This is the debris basket of a pool robot. Water rises into it through a tube and leaves through its walls. Origin: the middle of the tube's rim; y rearward, z up.

1. Tube: 154.8 x 34.8 mm outside at the rim, corners 8.4, widening downward by 0.6 degrees a side. Hull ribs lie at z = -19.8.
2. It lifts out through an opening of 220 mm across, from y = -57 to 88. A motor box ends at y = -52. Lid posts end at z = 142.5.
3. Door: 3 mm hinge pins at y = 82.8, z = 148.2, its knuckles ending at x = ±29.7. A latch tongue at y = -48.5 has an eye 12 mm wide, from z = 122.4 to 128.4.
4. A flap over the tube is held by 2.9 mm screws at x = ±12 and ±72, y = 30.
5. At least 3 litres, 12 m³/h. Filter mesh is welded on outside; a fine-filter liner drops in.
6. 20,000 a year.

Polypropylene resists pool water, bends without cracking and welds to mesh of its own kind. The basket is 214 x 130 x 162 mm with walls of 2.6 mm, and holds about 3.7 litres empty.

All four walls are opened by 24 windows of 39 x 61 mm. That is 0.057 m², so 12 m³/h passes the mesh at only 0.06 m/s. Slides in the mould form the windows, and 1 degree of draft lets the core out.

A collar slips over the tube with 0.15 mm of play, and its shoulder sits on the rim. The floor stays 0.2 mm above the hull's ribs, so that the rim and not a rib carries the basket and shuts the leak. The collar's top is the flap's seat. Four hollow posts behind it take the screws.

Lugs with gussets rise from the rear rim for the door's pins, and a barb on the front wall catches the latch. Windowed walls bow outward as the filter clogs, so the door has to hold the rim in.

The model, in FreeCAD:

```python
"""Basket, placed as in the robot: z is up from the pool's floor, and the middle of the tube's rim lies at (0, 81, 55.6). The tube is the chassis's inlet."""

import math
import FreeCAD as App
import Part
from FreeCAD import Vector

DRAFT = math.tan(math.radians(1))
FINE_DRAFT = math.tan(math.radians(0.6))  # ribs, bores and deep cores
UPRIGHT = App.Placement()
ACROSS = App.Placement(Vector(), App.Rotation(Vector(1, 1, 1), 120))  # outlines in (y, z), levels along +x
REARWARD = App.Placement(Vector(), App.Rotation(Vector(1, 0, 0), -90))  # outlines in (x, -z), levels along +y
SMALL_BOSS_D = 6.2
SMALL_PILOT_D = 2.3
SMALL_PILOT_DEEP = 8
CHASSIS_Z = 14
INLET, INLET_WALL, INLET_Z = (75, 66, 96), 2.8, (10, 55.6)  # half width, front, rear
STRIP_PITCH = 60
SPACER_D, SPACER_HIGH = 5.4, 1.3  # the strips that clamp the flap bear on these, and squeeze its 1.5 by 0.2
BASKET_X, BASKET_Y, BASKET_Z, BASKET_CORNER, BASKET_WALL = 107, (33, 163), (36, 198), 10, 2.6
WINDOW_Z, WINDOW_WIDE, WINDOW_PITCH = [(46, 107), (113, 174)], 39, 45
COLLAR_Z = 58
FLAP_SCREW_Y = 111
INLET_FLAP = (168, 57)
COLLAR_PLAY, COLLAR_WALL = 0.15, 2.2  # the collar's shoulder sits on the rim of the chassis's inlet
DOOR_PIN_D = 3
DOOR_PIVOT = (163.8, 203.8)
KNUCKLE_R = 3.4
LUG_X = (30, 34)
LATCH_Z = 178
LATCH_EYE = (12, 6)
LATCH_BARB = 1.5


def polar(r, degrees, centre=(0, 0)):
    return (centre[0] + r * math.cos(math.radians(degrees)), centre[1] + r * math.sin(math.radians(degrees)))


def oblong(x0, x1, y0, y1, r):
    return [(x1 - r, y0 + r, r), (x1 - r, y1 - r, r), (x0 + r, y1 - r, r), (x0 + r, y0 + r, r)]


def outline(circles, grow=0.0, z=0.0):
    """The taut line round circles (u, v, r) that are listed anticlockwise, grown all round."""
    ways = [math.degrees(math.atan2(b[1] - a[1], b[0] - a[0]) - math.acos((a[2] - b[2]) / math.dist(a[:2], b[:2]))) for a, b in zip(circles, circles[1:] + circles[:1])]
    edges = []
    for k, (c, after) in enumerate(zip(circles, circles[1:] + circles[:1])):
        sweep = (ways[k] - ways[k - 1]) % 360
        edges.append(Part.Arc(*[Vector(*polar(c[2] + grow, ways[k] - sweep * f, c), z) for f in (1, 0.5, 0)]).toShape())
        edges.append(Part.LineSegment(*[Vector(*polar(p[2] + grow, ways[k], p), z) for p in (c, after)]).toShape())
    return Part.Wire(edges)


def drafted(circles, z0, z1, grow=0.0, on=UPRIGHT, draft=DRAFT):
    """An outline drawn from z0, where it is full size, to z1, narrowing by the draft."""
    wires = [outline(circles, grow, z0), outline(circles, grow - abs(z1 - z0) * draft, z1)]
    return Part.makeLoft(wires, True, True).transformed(on.toMatrix())


def turned(points, at=(0, 0), on=UPRIGHT):
    """A profile of (radius, height) revolved about an upright axis."""
    profile = Part.Face(Part.makePolygon([Vector(r, 0, z) for r, z in points + points[:1]]))
    solid = profile.revolve(Vector(0, 0, 0), Vector(0, 0, 1), 360)
    return solid.translated(Vector(*at, 0)).transformed(on.toMatrix())


def pin(at, d, z0, z1, on=UPRIGHT, draft=0.0):
    """A cylinder, or a cone that is d across at z0 and narrows toward z1."""
    return turned([(0, z0), (d / 2, z0), (d / 2 - abs(z1 - z0) * draft, z1), (0, z1)], at, on)


def boss(at, d, root, tip):
    return pin(at, d, tip, root, draft=-FINE_DRAFT)


def pilot(at, d, mouth, floor, lead=0.4):
    """The hole for a screw that cuts its own thread, with a lead-in at its mouth."""
    way = math.copysign(lead, floor - mouth)
    return turned([(0, mouth), (d / 2 + lead, mouth), (d / 2, mouth + way), (d / 2 - abs(floor - mouth) * FINE_DRAFT, floor), (0, floor)], at)


def posts(body, places, base, root, tip):
    """Tall screw bosses on a wall between base and root, cored from its far side."""
    d, hole, deep = SMALL_BOSS_D, SMALL_PILOT_D, SMALL_PILOT_DEEP
    body = body.fuse([boss(p, d, root, tip) for p in places]).removeSplitter()
    body = body.cut([boss(p, d + 0.4 - 4.4, base - 1, tip - deep - 2.4) for p in places])
    return body.cut([pilot(p, hole, tip, tip - deep) for p in places])


def inlet():
    half, front, rear = INLET
    return drafted(oblong(-half, half, front, rear, 6), INLET_Z[0] - 1, INLET_Z[1] + 1, 0.2, draft=FINE_DRAFT)


def inlet_grow(z, wall):
    """How far the outside of the inlet's tube stands from its outline."""
    return wall - (z - CHASSIS_Z - 1) * FINE_DRAFT


INLET_STRIP_Z = COLLAR_Z + SPACER_HIGH
INLET_SCREWS = [s * INLET_FLAP[0] / 4 + way * STRIP_PITCH / 2 for s in (1, -1) for way in (1, -1)]
BASKET_PLAN = oblong(-BASKET_X, BASKET_X, *BASKET_Y, BASKET_CORNER)
BASKET_FLOOR_Z = BASKET_Z[0] + BASKET_WALL
BASKET_MIDDLE = sum(BASKET_Y) / 2
LATCH_Y = BASKET_Y[0] - 0.5  # the latch's back, at its sill


def basket_in(z, wall=0.0):
    """How far a face that is wall under the basket's skin lies inside the outline of its rim."""
    return wall + (BASKET_Z[1] - z) * DRAFT


def basket_body(wall, low, high):
    return drafted(BASKET_PLAN, high, low, -basket_in(high, wall))


def windows():
    """Through the basket's four walls."""
    front, rear = BASKET_Y
    row = lambda count, middle: [middle + (k - (count - 1) / 2) * WINDOW_PITCH for k in range(count)]
    long = [drafted(oblong(x - WINDOW_WIDE / 2, x + WINDOW_WIDE / 2, -high, -low, 3), y, y + way * 10, on=REARWARD) for low, high in WINDOW_Z for x in row(4, 0)
            for y, way in ((front - 1, 1), (rear + 1, -1))]
    return long + [drafted(oblong(y - WINDOW_WIDE / 2, y + WINDOW_WIDE / 2, low, high, 3), side * (BASKET_X + 1), side * (BASKET_X - 9), on=ACROSS)
                   for low, high in WINDOW_Z for y in row(2, BASKET_MIDDLE) for side in (1, -1)]


def basket_collar(wall=0.0):
    """The socket for the chassis's inlet, up to its shoulder; with wall, the collar round it."""
    half, front, rear = INLET
    low = BASKET_Z[0] + wall / 2 - (not wall)
    return drafted(oblong(-half, half, front, rear, 6), low, COLLAR_Z if wall else INLET_Z[1], inlet_grow(low, INLET_WALL) + COLLAR_PLAY + wall, draft=FINE_DRAFT)


def door_lug(x):
    """On the rear rim, with a gusset under it."""
    (y, z), rim = DOOR_PIVOT, BASKET_Z[1]
    knuckle = Part.Arc(Vector(x, y + KNUCKLE_R, z), Vector(x, y, z + KNUCKLE_R), Vector(x, y - KNUCKLE_R, z)).toShape()
    gusset = Part.makePolygon([Vector(x, *p) for p in (
        (y - KNUCKLE_R, z), (y - KNUCKLE_R, rim), (BASKET_Y[1] - 1, rim - 12), (y + KNUCKLE_R, rim), (y + KNUCKLE_R, z))])
    return Part.Face(Part.Wire([knuckle] + gusset.Edges)).extrude(Vector(LUG_X[1] - LUG_X[0], 0, 0))


(low, high), front, screws = BASKET_Z, BASKET_Y[0], [(x, FLAP_SCREW_Y) for x in INLET_SCREWS]
basket = basket_body(0, low, high)
basket = basket.cut(basket_body(BASKET_WALL, BASKET_FLOOR_Z, high + 1))
basket = basket.fuse([basket_collar(COLLAR_WALL), door_lug(LUG_X[0]), door_lug(-LUG_X[1])]).removeSplitter()
basket = basket.cut([basket_collar(), inlet().translated(Vector(0, 0, COLLAR_Z - INLET_Z[1])), *windows()])
basket = posts(basket, screws, low, BASKET_FLOOR_Z - 1, COLLAR_Z)
basket = basket.fuse([pin(p, SPACER_D, COLLAR_Z - 1, INLET_STRIP_Z) for p in screws]).removeSplitter()
basket = basket.cut([pilot(p, SMALL_PILOT_D, INLET_STRIP_Z, COLLAR_Z - 2) for p in screws])
basket = basket.cut(pin(DOOR_PIVOT, DOOR_PIN_D + 0.4, -LUG_X[1], LUG_X[1], ACROSS))
nose, half = LATCH_Y - LATCH_BARB, LATCH_EYE[0] / 2 - 0.5
barb = Part.makePolygon([Vector(-half, y, z) for y, z in (
    (front + 1, LATCH_Z + 0.3), (front + 1, LATCH_Z + 5.6), (nose, LATCH_Z + 1), (nose, LATCH_Z + 0.3), (front + 1, LATCH_Z + 0.3))])
basket = basket.fuse(Part.Face(barb).extrude(Vector(2 * half, 0, 0))).removeSplitter()  # barb for the door's latch

result = basket
Part.show(result)
```
